Sixteen countersunk M4 screws sit in a ring round a robot arm's joint, 0.2 mm under a surface 108 mm in diameter, and need a cover that comes off by hand for service. The seat has a shoulder on one side, and 10.5 mm from it another housing may turn past. Before assembly the cover waits on the neighbouring barrel, which is 116 mm across. Grease, hands and splashed water reach it, though another part does the sealing; 1,000 are needed each year.

An endless rubber ring needs no fastener and leaves no gap over a screw. Nitrile is chosen because it withstands grease.

The bore is moulded at 105.3 mm, so on the 108 mm seat the ring is stretched by 2.5 %. That holds it in place, yet fingers can still roll it aside. To wait on the 116 mm barrel it stretches by 10 %, which rubber takes easily.

It is 10 mm wide, which leaves 0.5 mm to the housing that turns beside it. The outside is moulded at 114 mm, thick enough to bridge the screws' sockets without showing them. Both outer edges are rounded by 0.8 mm. That profile is why the ring is compression-moulded and not cut from tube.

CAD program (build123d, mm):

```python
"""Large band."""

from dataclasses import dataclass
from build123d import *

BAND_STRETCH = 0.025


@dataclass(frozen=True)
class Seam:
    """A spigot in a socket, clocked by a dowel, sealed by an O-ring and held by radial countersunk screws under a rubber band.

    z = 0 is the middle of band and screws, +z the spigot's side.
    """

    band_d: float
    band_w: float
    lip_d: float
    spigot_d: float
    screw: float
    screw_length: float
    count: int
    cord: float

    @property
    def lip_end(self):
        return self.band_w / 2 + 2

    @property
    def spigot_end(self):
        return 0.5 - self.band_w / 2

    @property
    def socket_floor(self):
        return -0.5 - self.band_w / 2

    @property
    def hollow_d(self):
        return self.lip_d - 2 * self.screw_length

    @property
    def ring_z(self):
        return self.lip_end - SEAM_RING_BACK


SEAM_RING_BACK = 2.5
LARGE_SEAM = Seam(band_d=114, band_w=10, lip_d=108, spigot_d=100, screw=4, screw_length=10, count=16, cord=1.5)


def chamfered(points):
    """The corners (r, z) of a closed half section; a third number breaks that corner by so much."""
    corners = []
    for before, point, after in zip(points[-1:] + points[:-1], points, points[1:] + points[:1]):
        here = Vector(*point[:2])
        cut = [here + (Vector(*other[:2]) - here).normalized() * point[2] for other in (before, after)] if len(point) == 3 else [here]
        corners += [(p.X, p.Y) for p in cut]
    return corners


def half_section(points, plane=Plane.XY):
    """A half section to revolve about the plane's z axis."""
    with BuildSketch(Plane(plane.origin, x_dir=plane.x_dir, z_dir=-plane.y_dir)) as section:
        Polygon(*chamfered(points), align=None)
    return section.sketch


def ring_section(bore, outside, z0, z1, edge=0.0):
    broken = (edge,) if edge else ()
    return [(r / 2, z, *(broken if r else ())) for r, z in ((bore, z0), (outside, z0), (outside, z1), (bore, z1))]


seam = LARGE_SEAM

with BuildPart() as band:
    revolve(half_section(ring_section(seam.lip_d * (1 - BAND_STRETCH), seam.band_d, -seam.band_w / 2, seam.band_w / 2)), Axis.Z)
    fillet(band.edges().filter_by(GeomType.CIRCLE).group_by(SortBy.RADIUS)[-1], 0.8)

result = band.part
```
